A hydraulic cylinder swings on a roller bearing at the end of a fixed stud, and something must keep the bearing from creeping off. The stud is 40 mm across and ends flush with the bearing. Its face has two M8 threads, 11 mm either side of the centre and 18 deep. The bearing's inner ring reaches from 40 to 50 mm diameter; the outer ring begins at 50.5 and swings with the cylinder, so it must stay free. The cylinder's 30 kN pull runs across the stud, which leaves only creep and knocks along it. The place is indoors and dusty. One per machine, 1,000 machines a year.

A plain disc is enough, since almost nothing pushes along the stud. It is laser-cut from 5 mm S355 plate.

The diameter is the one size that matters. A 50 mm disc would cover the inner ring's whole face, but when centred it would stop only 0.25 mm short of the outer ring. The 9 mm holes let the disc sit 0.5 mm off centre on its M8 screws, so at 50 mm it could lap over the outer ring by 0.25 mm and rub on it. At 48 mm the disc stays at least 0.75 mm clear of the outer ring, and still covers at least 3.5 mm of the inner ring's 5 mm face.

Two 9 mm holes, 22 apart, match the stud's threads. Two screws also stop the disc from turning, which a single central screw would not. The holes keep 8.5 mm of metal to the rim. With 5 mm of plate, an M8 × 20 screw has 15 mm in the thread and does not reach its end.

The model, in CadQuery:

```python
"""Pivot retainer."""

import cadquery as cq

CLEAR = {3: 3.4, 4: 4.5, 5: 5.5, 6: 6.6, 8: 9, 10: 11, 12: 13.5, 16: 17.5, 20: 22, 24: 25}  # ISO 273
STUD_SPOTS = [(0, -11), (0, 11)]
RETAINER_D, RETAINER_T = 48, 5  # clear of the bearing's outer ring, even off centre by the screws' play

retainer = (
    cq.Workplane("XY")
    .circle(RETAINER_D / 2)
    .extrude(RETAINER_T)
    .faces(">Z")
    .workplane(origin=(0, 0, RETAINER_T))
    .pushPoints(STUD_SPOTS)
    .hole(CLEAR[8])
)

result = retainer
```
